Each of a robotic mower's three blades swings on one of these screws, under a disc that turns at 2,400 rpm. 45,000 are needed a year.

Heights count up from the blade's lower face. The blade is 0.61 mm thick with a 6.2 mm hole, and must swing freely while the screw is tight. Above it, a steel insert in the disc has its end face at 1.2 mm and an M4 thread up to 9.7 mm. A fixed guard passes overhead at 14.5 mm. Below, the guard's skirt ends at -4 mm, and nothing on the disc may hang lower.

The blade pulls outward with 17 N, and 26 N if the motor runs up to 3,000 rpm. Stones add blows. The owner changes blades from below with a common hand key, often with the screw caked in wet grass.

Tight screw and loose blade call for a shoulder. It is 6 mm across and 1.2 mm long, and seats on the insert's end face. The blade keeps 0.59 mm of play along it and 0.2 mm in its hole.

The head is 10 mm across, so it overlaps the blade's hole by 1.9 mm all round. At 2.4 mm high it stays 1.6 mm above the skirt's edge. A 3 mm hexagon socket, 2 mm deep, takes an ordinary key.

The M4 end is 9.8 mm long and uses the insert's full thread. It ends at 11 mm, 3.5 mm short of the guard.

Stone blows could shake a bare thread loose and throw a blade, so this one has a nylon locking patch from 4 to 9 mm, put on after the zinc; all of it grips inside the insert. The patch grips less after each change, so new blades need new screws.

At 45,000 a year the screw is cold headed in several blows and its thread rolled, which wastes almost no steel. 23MnB4 forms easily when soft, then hardens to 32 HRC against stone blows. Zinc protects it from wet grass.

The model, in build123d:

```python
"""Blade screw. An M4 shoulder screw; z = 0 under its head and points down in the mower, so the brief's heights are -z here. The thread's locking patch is not drawn."""

from math import copysign
from build123d import *

DISC_LOW = 1.2


def rounded(corners, radius=0.0, inset=0.0):
    """A polygon with round corners, drawn in by inset."""
    points = [Vector(*c) for c in corners]
    way = copysign(1, sum(a.cross(b).Z for a, b in zip(points, points[1:] + points[:1])))
    arcs, ends = [], []
    for before, corner, after in zip(points[-1:] + points, points, points[1:] + points[:1]):
        a, b = (corner - before).normalized(), (after - corner).normalized()
        na, nb = (Vector(-v.Y, v.X) * way for v in (a, b))
        side, mitre = copysign(1, a.cross(b).Z * way), (na + nb) / (1 + na.dot(nb))
        centre, r = corner + mitre * side * radius, side * radius - inset
        ends.append((centre - na * r, centre - nb * r) if radius else (corner + mitre * inset,) * 2)
        arcs.append([Edge.make_three_point_arc(ends[-1][0], centre - mitre.normalized() * r, ends[-1][1])] if radius else [])
    return Face(Wire([e for arc, p, q in zip(arcs, ends, ends[1:] + ends[:1]) for e in (*arc, Edge.make_line(p[1], q[0]))]))


def turned(*profile, radius=0.0, inset=0.0):
    """A profile of (radius, z) revolved about z."""
    return Solid.revolve(Plane.XZ * rounded(profile, radius, inset), 360, Axis.Z)


BLADE_SCREW, BLADE_KEY = ((0, 2.4), (4.3, 2.4), (5, 1.7), (5, 0), (3, 0), (3, -DISC_LOW), (2, -DISC_LOW), (2, -11), (0, -11)), (3, 2)  # outline; key and its depth

with BuildPart() as part:
    add(turned(*BLADE_SCREW))
    with BuildSketch(Plane.XY.offset(BLADE_SCREW[0][1])):
        RegularPolygon(BLADE_KEY[0] / 2, 6, major_radius=False)
    extrude(amount=-BLADE_KEY[1], mode=Mode.SUBTRACT)

result = part.part
```
